This is the rear half of a toy robot's right shoulder armour, 100,000 a year. "Out" is from the robot's middle, "up" from the shoulder axis, in mm.

- The front half meets it on a flat seam through the axis, outline about 24 × 48. Its two 4.4 posts reach 0.8 past the seam at 49.5 out, 8 up and 47 out, 25 down. They take 2.3 × 8 screws from behind.
- The arm's shaft enters along the axis at 39.3 out with a square key, 9.4 over corners. Its 13 flange lies from 40.9 to 42.4.
- The upper arm has the same key and flange at 60 out, 9 down, on a face leaning 15° downward.
- A 3 mm lamp with a 3.8 flange faces forward at 50 out, 11 down.
- The torso has a window, open inward to 34 out, that stops a 7 mm round, 14 below the axis, after 23° each way. A 10 N pull on the hand puts about 54 N there.

The shaft and the upper arm both enter across the seam, so this half can be a shell of ABS from a two-plate mould, with no side cores. Each square hole stands on its corner and is split at its widest. This half then has only a V-notch, 0.1 mm wider than the key, that opens along the pull.

The wall is 1.3 mm with 2° of draft, but only 0.6° on the two flat faces, toward the torso and the upper arm. A rib at 42.7 stands behind the shaft's flange and traps it against the wall.

Half of the 7 mm stop pin stands out to 36.3. Behind it the wall is thickened to 2.2 mm to spread the 54 N.

For the screws there are two 7.2 mm wells. Their mouths take the front posts' ends, which line up the halves, and the heads sit on 1.4 mm floors. A rib ties the lower well to the wall.

A 6.2 mm post seats the lamp's flange, with a slit for its wires. The seat is 0.1 mm wider than the flange and open to the front, so the lamp is glued in. Raised armour plates, 0.8 to 1.7 mm high, continue the front's pattern.

CAD program (build123d, mm):

```python
"""Right shoulder back.

The origin is on the shoulder axis, in the robot's middle; y is up, and z to the front from the seam.
It is drawn for the left, with x outward, and mirrored at the end, so that outward is then -x. Side -1 is the rear half.
"""

import math
from bisect import bisect
from functools import cache
from itertools import accumulate
from build123d import *

WALL = 1.3
SHELL_DRAFT, WALL_DRAFT, RIB_DRAFT = 2, 1, 0.6
RIB = 1.1  # at its free edge
BEVEL = 0.55  # run of an armour plate's edge for each millimetre of rise
CLEAR = 2.5
POST_D, WELL_D, WELL_BORE, WELL_FLOOR, SPIGOT = 4.4, 7.2, 5, 1.4, 0.8  # a post's end is piloted in the well's
LAMP_D, LAMP_FLANGE, LAMP_POST = 3, 3.8, 6.2  # 3 mm LED


def oblong(x0, x1, y0, y1):
    return (x0, y0), (x1, y0), (x1, y1), (x0, y1)


def polar(radius, angle, x=0, y=0):
    return x + radius * math.cos(math.radians(angle)), y + radius * math.sin(math.radians(angle))


SHOULDER = (
    (-30.5, 41.5, 51.5, 6, 4.5, 0.8), (-28.5, 39.3, 55, 12, 9, 0.8), (-23, 38, 58.5, 17.5, 13.8, 0.8), (-16, 37.5, 60.5, 21, 17, 0.8),
    (-7, 37.5, 62.5, 22.5, 19.3, 0.8), (2, 37.5, 63.5, 20.5, 17.7, 0.8), (8, 38, 61.7, 17, 14, 0.78), (13, 39.8, 58, 11, 8.5, 0.76),
    (15, 43, 55, 5, 4, 0.76),
)  # fmt: skip
SHOULDER_X = 39.3  # its flat inner face
SHOULDER_FRAME = ((41.5, 2), (45, 4.8), (55.5, 4.8), (58.5, -2.5), (57.3, -12), (54.3, -22), (49, -24), (42.8, -22), (41.5, -12))
SHOULDER_CREST, SHOULDER_PAD = oblong(46, 54, 7.5, 21), ((41.8, -35), (54, -35), (51.5, -26.3), (43.3, -26.3))
SHOULDER_SCREWS, SHOULDER_LAMP = ((49.5, 8), (47, -25)), (50, -11)
DELTOID = (60, -9)
DELTOID_TILT = 15
KEY = 9.4
KEY_FLANGE_T = 1.5
STOP_PIN_R = 14
STOP_PIN_D = 7
STOP_PIN_END = 36.3
FAR = 45  # further from a parting than any shell reaches


def slope(angle):
    return math.tan(math.radians(angle))


def between(rows, keys, key):
    """The row at key, on straight lines between the given ones."""
    i = min(max(bisect(keys, key), 1), len(keys) - 1)
    t = min(max((key - keys[i - 1]) / (keys[i] - keys[i - 1]), 0), 1)
    return [a + (b - a) * t for a, b in zip(rows[i - 1], rows[i])]


def strides(rows):
    return [math.hypot(b[0] - a[0], max(abs(v - u) for u, v in zip(a[1:5], b[1:5]))) for a, b in zip(rows, rows[1:])]


@cache
def faired(rows):
    """Many rows, on curves that pass through the given ones and never overshoot them."""
    steps = strides(rows)
    rates = [[(v - u) / h for u, v in zip(a, b)] for a, b, h in zip(rows, rows[1:], steps)]
    inner = [[2 * p * q / (p + q) if p * q > 0 else 0 for p, q in zip(a, b)] for a, b in zip(rates, rates[1:])]
    ways, fine = [rates[0], *inner, rates[-1]], []
    for k, h in enumerate(steps):
        for t in (i / 20 for i in range(20)):
            weights = (1 + 2 * t) * (1 - t) ** 2, t * (1 - t) ** 2 * h, t * t * (3 - 2 * t), t * t * (t - 1) * h
            columns = zip(rows[k], ways[k], rows[k + 1], ways[k + 1])
            fine.append([sum(w * v for w, v in zip(weights, column)) for column in columns])
    return [*fine, rows[-1]]


def stations(rows, inset):
    """Evenly spaced rows of the body that lies inset below the skin (above it, if negative)."""
    fine = faired(rows)
    ys, (first, last) = [r[0] for r in fine], (rows[0][0], rows[-1][0])
    ball = [polar(inset, 10 * k) for k in range(19)]
    low, high = (max, min) if inset > 0 else (min, max)
    moved = []
    for row in fine:
        y = row[0] + inset * (1 - 2 * (row[0] - first) / (last - first))
        near = [(between(fine, ys, y + dy), d) for dy, d in ball if first - 1e-6 <= y + dy <= last + 1e-6]
        sizes = [high(r[i] - d for r, d in near) for i in (2, 3, 4)]
        moved.append([y, low(r[1] + d for r, d in near), *sizes, row[5]])
    run = [0, *accumulate(strides(moved))]
    count = min(max(round(run[-1] / 4.5), 11), 26)
    return [between(moved, run, run[-1] * k / count) for k in range(count + 1)]


def arch(row, side, past, draft, lean, seam):
    """Half of a section, from x1 over to x0. It starts past the parting, and narrows and leans by its draft."""
    y, x0, x1, *depths, full = row
    middle, half, high = (x0 + x1) / 2, (x1 - x0) / 2, depths[side > 0]
    narrow = min(draft * high, 0.3 * half)
    quarter = [(half, -past), (half - narrow * full, full * high), (full * (half - narrow), high)]
    poles = [*quarter, *((-x, z) for x, z in reversed(quarter))]
    points = [(middle + x, y + lean * z, seam[0] + seam[1] * y + side * z) for x, z in poles]
    return Edge.make_bspline(points, [0, 0, 0, 0, 1, 1, 2, 2, 2, 2], 3)


@cache
def form(rows, side, inset=0, seam=(0, 0)):
    """A smooth solid through rows: one side, with draft, or for side 0 the whole. seam: the parting's z and slope."""
    middle, span = (rows[0][0] + rows[-1][0]) / 2, (rows[-1][0] - rows[0][0]) / 2
    wires, draft = [], slope(SHELL_DRAFT)
    for row in stations(rows, inset):
        if side:
            edge = arch(row, side, 0.5 + 0.07 * inset, draft, draft * (middle - row[0]) / span, seam)
            wires.append(Wire([edge, Edge.make_line(edge @ 1, edge @ 0)]))
        else:
            wires.append(Wire([arch(row, way, 0, 0, 0, seam) for way in (1, -1)]))
    return Solid.make_loft(wires)


def grown(outline, by):
    """An outline with every side moved outward."""
    corners = list(zip(outline[-1:] + outline[:-1], outline, outline[1:] + outline[:1]))
    by *= math.copysign(1, sum(a[0] * b[1] - b[0] * a[1] for a, b, _ in corners))
    moved = []
    for a, b, c in corners:
        p, q = (Vector(v[1] - u[1], u[0] - v[0]).normalized() for u, v in ((a, b), (b, c)))
        shift = (p + q) * (by / (1 + p.dot(q)))
        moved.append((b[0] + shift.X, b[1] + shift.Y))
    return tuple(moved)


def prism(outline, z0, z1, draft=-WALL_DRAFT, radius=0, smooth=False):
    """An outline at z0, drawn to z1. It widens on its way by a positive draft. smooth: a curve through the points."""
    wires = []
    for z, by in ((z0, 0), (z1, abs(z1 - z0) * slope(draft))):
        points = [(x, y, z) for x, y in grown(outline, by)]
        if smooth:
            knots = [0, *accumulate(math.dist(a, b) for a, b in zip(outline, outline[1:] + outline[:1]))]
            wires.append(Wire([Edge.make_spline(points, periodic=True, parameters=knots)]))
        else:
            face = Face(Wire.make_polygon(points))
            wires.append((face.fillet_2d(radius, face.vertices()) if radius else face).outer_wire())
    return Solid.make_loft(wires, ruled=True)


def peg(x, y, d, z0, z1, draft=RIB_DRAFT):
    """A round of diameter d at z0 that widens toward z1 by a positive draft."""
    base, length = Plane((x, y, z0), x_dir=(0.6, 0.8, 0), z_dir=(0, 0, z1 - z0)), abs(z1 - z0)
    if not draft:
        return Solid.make_cylinder(d / 2, length, base)
    return Solid.make_cone(d / 2, d / 2 + length * slope(draft), length, base)


def rod(start, end, d, side=1):
    """A round between two points in the parting plane."""
    way = Vector(end) - Vector(start)
    return Solid.make_cylinder(d / 2, way.length, Plane(start, x_dir=(0, 0, -side), z_dir=way))


def block(x0, x1, y0, y1, z0, z1):
    return Solid.make_box(abs(x1 - x0), abs(y1 - y0), abs(z1 - z0), Plane((min(x0, x1), min(y0, y1), min(z0, z1))))


def half_space(side, seam=(0, 0)):
    """All that lies on one side of the parting."""
    return Plane((0, 0, seam[0]), x_dir=(1, 0, 0), z_dir=(0, -seam[1], 1)) * block(-300, 300, -300, 300, 0, side * 2 * FAR)


def plate(skin, outline, side, rise=1, way=1, base=0, bevel=BEVEL):
    """The column under an armour plate, bevelled where it stands on the skin; way -1 gives a sunk panel's."""

    steps = [4 if math.dist(a, b) > 10 else 2 for a, b in zip(outline, outline[1:] + outline[:1])]

    def sides(ring):
        return [[(a[0] + (b[0] - a[0]) * k / n, a[1] + (b[1] - a[1]) * k / n) for k in range(n + 1)] for a, b, n in zip(ring, ring[1:] + ring[:1], steps)]

    @cache
    def height(x, y):
        return max([1.5, *(side * (point.Z - base) for point, _ in skin.find_intersection_points(Axis((x, y, base), (0, 0, side))))])

    tops = [[height(round(x, 6), round(y, 6)) for x, y in points] for points in sides(outline)]
    low, high = (0.8, rise + 0.4) if way > 0 else (rise + 0.4, 0.8)
    levels = (bevel * low + 0.4, 0, -8), (bevel * low, 1, -low), (-bevel * high, 1, high), (-bevel * high - 0.3, 0, max(map(max, tops)) + high + 8)
    rings = []
    for by, follows, lift in levels:
        runs = [[(x, y, base + side * (follows * z + lift)) for (x, y), z in zip(*run)] for run in zip(sides(grown(outline, way * by)), tops)]
        rings.append(Wire([Edge.make_spline(run, parameters=list(range(len(run)))) for run in runs]))
    return Solid.make_loft(rings, ruled=True)


def armour(rows, side, rise, outlines=(), columns=(), seam=(0, 0), bevel=BEVEL):
    """Plates that stand rise above a shell's skin: bevelled ones from outlines, square-edged ones from columns."""
    base = seam[0] + seam[1] * (rows[0][0] + rows[-1][0]) / 2
    with BuildPart() as plates:
        add([*(plate(form(rows, side, 0, seam), outline, side, rise, 1, base, bevel) for outline in outlines), *columns])
        add(form(rows, side, -rise, seam), mode=Mode.INTERSECT)
    return plates.part


def within(room, side, features, seam=(0, 0)):
    """Posts and ribs, cut off where they end in the wall."""
    with BuildPart() as inside:
        add(features)
        add((half_space(side, seam) - room).solids(), mode=Mode.SUBTRACT)
    return inside.part


def rib(x0, x1, y0, y1, side, z=0):
    return prism(oblong(min(x0, x1), max(x0, x1), min(y0, y1), max(y0, y1)), z, z + side * FAR * 0.8, RIB_DRAFT)


def reach(room, x, y, side, radius=1):
    """The z to which a hole can go and stay in a shell's room."""
    spots = [polar(radius, 45 * k + 10, x, y) for k in range(8)]
    hits = [room.find_intersection_points(Axis((*spot, 0), (0, 0, side))) for spot in spots]
    return side * min(max(side * point.Z for point, _ in found) for found in hits)


def well(x, y, side, z=0):
    return peg(x, y, WELL_D, z, z + side * FAR)


def well_hole(x, y, side, z=0):
    """The post's seat, the hole for the screw's shank, and the well for its head."""
    seat = peg(x, y, POST_D + 0.15, z + side * SPIGOT, z - side, 8)
    return seat.fuse(peg(x, y, CLEAR, z, z + side * 3, 0), peg(x, y, WELL_BORE, z + side * (SPIGOT + WELL_FLOOR), z + side * FAR))


def lamp_seat(room, x, y):
    """The hole in a lamp's post: a seat for its flange, room for its legs and a slit for its wires."""
    legs = peg(x, y, LAMP_D + 0.3, 1, reach(room, x, y, -1, 1.7), -RIB_DRAFT)
    return legs.fuse(peg(x, y, LAMP_FLANGE + 0.1, -1, 1, 0), prism(oblong(x - 5, x + 5, y - 1, y + 1), -9, 1, WALL_DRAFT))


def bar(section, x0, x1):
    """A section of (y, z) drawn along x."""
    return Solid.extrude(Face(Wire.make_polygon([(x0, y, z) for y, z in section])), (x1 - x0, 0, 0))


def diamond(across):
    return [polar(across / 2, 90 * k) for k in range(4)]


DELTOID_AT = Pos(*DELTOID) * Rot(0, 0, -DELTOID_TILT)  # x out of the shoulder's outer face
KEY_STOP = SHOULDER_X + WALL + KEY_FLANGE_T + 0.6  # the rib behind the journal's flange


def facets(side, inset):
    """What the shoulder's two flat faces take off."""
    inner = prism(oblong(20, SHOULDER_X + inset, -50, 40), -side * 2, side * FAR, RIB_DRAFT)
    return [inner, DELTOID_AT * prism(oblong(-inset, 20, -40, 40), -side * 2, side * FAR, RIB_DRAFT)]


@cache
def shoulder_body(side, inset=0):
    with BuildPart() as body:
        add(form(SHOULDER, side, inset))
        if not inset:
            add([armour(SHOULDER, side, rise, [outline]) for rise, outline in ((0.8, SHOULDER_FRAME), (1, SHOULDER_PAD), (1.7, SHOULDER_CREST))])
        add(facets(side, inset), mode=Mode.SUBTRACT)
    return body.part


def shoulder_notches(by=0):
    """Square holes in the seam, for the journal and the upper arm."""
    key = diamond(KEY + 0.1 + 3 * by)
    return [bar(key, SHOULDER_X - 1 - 20 * by, KEY_STOP + RIB + 0.5), DELTOID_AT * bar(key, -WALL - 1, 1 + 20 * by)]


def shoulder_half(side, features, hollows):
    """With its half of the stop pin."""
    pad = rib(SHOULDER_X + 1, SHOULDER_X + WALL + 0.9, -STOP_PIN_R - 5.5, -STOP_PIN_R + 5.5, side)
    with BuildPart() as half:
        add(shoulder_body(side))
        add(rod((STOP_PIN_END, -STOP_PIN_R, 0), (SHOULDER_X + 0.5, -STOP_PIN_R, 0), STOP_PIN_D, side))
        add([shoulder_body(side, WALL), half_space(-side)], mode=Mode.SUBTRACT)
        add(within(shoulder_body(side, WALL / 2), side, [pad, *features]))
        add(shoulder_notches() + hollows, mode=Mode.SUBTRACT)
    return half.part


@cache
def make_left_shoulder_back():
    features = [rib(KEY_STOP, KEY_STOP + RIB, -7, 7, -1), peg(*SHOULDER_LAMP, LAMP_POST, 0, -FAR)]
    low_x, low_y = SHOULDER_SCREWS[1]
    features.append(rib(low_x - 2.4, low_x + 2.4, SHOULDER[0][0], low_y, -1))  # it ties the lower well to the wall
    hollows = [lamp_seat(form(SHOULDER, -1, WALL), *SHOULDER_LAMP), *(well_hole(x, y, -1) for x, y in SHOULDER_SCREWS)]
    return shoulder_half(-1, features + [well(x, y, -1) for x, y in SHOULDER_SCREWS], hollows)


part = make_left_shoulder_back()
about = Plane.YZ

with BuildPart() as other:
    add(mirror(part, about, mode=Mode.PRIVATE))

result = other.part
```
